This part hangs two friction pads from a moving table so that they grip a 1.5 mm rod, which a piezo moves out slowly and back fast along its axis, by 4.8 micrometres at most. Datum: the rod's axis, X along it, Z up, mm. The table's underside is at Z 2.8, with a pocket 3.44 along X by 2.54 across, up to Z 3.5. The pads are 3.4×1.2, centred on the axis height, with their backs at 1.10 either side. A C-shaped spring, 3.0 long in X, comes up from below and presses inward at Z 0 with 18 N a side through round noses of 0.25 radius. Sharp jolts along X try to shake it off. The grip passes 7 N along X, and any give there is lost from steps of half a micrometre. Rod and table may be a few hundredths out of line sideways. Stay within 3.8 along X and 1.9 either side. 400 a year.

The holder must be stiff along the rod and soft across it. Two leaves do that, each 0.15 mm thick and 3.4 mm wide, about 1.8 mm long. In bending they are (3.4 / 0.15)², some 500 times, stiffer along X than sideways.

The leaves grow from one solid head, bonded in the table's pocket, and end in jaws 0.3 mm thick that carry the pads. Each jaw's back has a groove 0.06 mm deep at axis height, with a radius of 0.3 mm for the 0.25 mm nose. Below the groove a lip at each end, 3.04 mm apart, leaves the spring only 0.02 mm of play each way. The corners behind the lips are undercut so that the nose seats along its full length.

It is one piece of 420 steel, hardened and then wire-cut, since joints would add give. Grooves and notches are cut first, while the leaves are still part of the block.

The model, in OpenSCAD:

```openscad
// Pad holder. The rod's axis runs along X at Z = DRIVE_Z, not at Z = 0.

$fn = 96;

DRIVE_Z = 2.7;
ROD_D = 1.5;
CLAMP_L = 3.4;
PAD_H = 1.2;
PAD_T = 0.35;
LEAF_T = 0.15;
LEAF_TOP = 5.1;
HOLDER_TOP = 6.2;
ROOT_R = 0.15;
JAW_BACK = 1.4;
GROOVE_R = 0.3;
GROOVE_DEPTH = 0.06;
SPRING_W = 3;
LIP_BACK = 1.7;
LIP_PLAY = 0.04;
UNDERCUT_L = 0.4;
PAD_BACK = ROD_D / 2 + PAD_T;
LEAF_BACK = PAD_BACK + LEAF_T;

// Both halves of a symmetric outline.
function mirrored(half) =
    concat(half, [for (i = [len(half) - 1 : -1 : 0]) [-half[i][0], half[i][1]]]);

module holder_profile() {
    low = DRIVE_Z - PAD_H / 2;
    high = DRIVE_Z + PAD_H / 2;
    difference() {
        // fillet the inner corners
        offset(r = -ROOT_R) offset(delta = ROOT_R)
            polygon(mirrored([
                [PAD_BACK, LEAF_TOP], [PAD_BACK, low],
                [LIP_BACK, low], [LIP_BACK, DRIVE_Z], [JAW_BACK, DRIVE_Z],
                [JAW_BACK, high - ROOT_R], [LEAF_BACK, high], [LEAF_BACK, HOLDER_TOP]
            ]));
        for (side = [-1, 1])
            translate([side * (JAW_BACK - GROOVE_DEPTH + GROOVE_R), DRIVE_Z])
                circle(GROOVE_R);
    }
}

// The plan of a jaw's notch for the clamp spring; its corners are undercut to clear the spring's nose.
module notch_profile(side) {
    lip = (SPRING_W + LIP_PLAY) / 2;
    offset(r = ROOT_R) offset(delta = -ROOT_R)
        polygon(mirrored([
            [lip, side * (LIP_BACK + 2 * ROOT_R)], [lip, side * (JAW_BACK - ROOT_R)],
            [lip - UNDERCUT_L, side * JAW_BACK]
        ]));
}

module holder() {
    difference() {
        rotate([90, 0, 90])
            linear_extrude(CLAMP_L, center = true)
                holder_profile();
        // the notches leave a lip at each end of the jaws, so that the drive's jolts can't walk the clamp spring off
        linear_extrude(HOLDER_TOP)
            for (side = [-1, 1])
                notch_profile(side);
    }
}

holder();
```
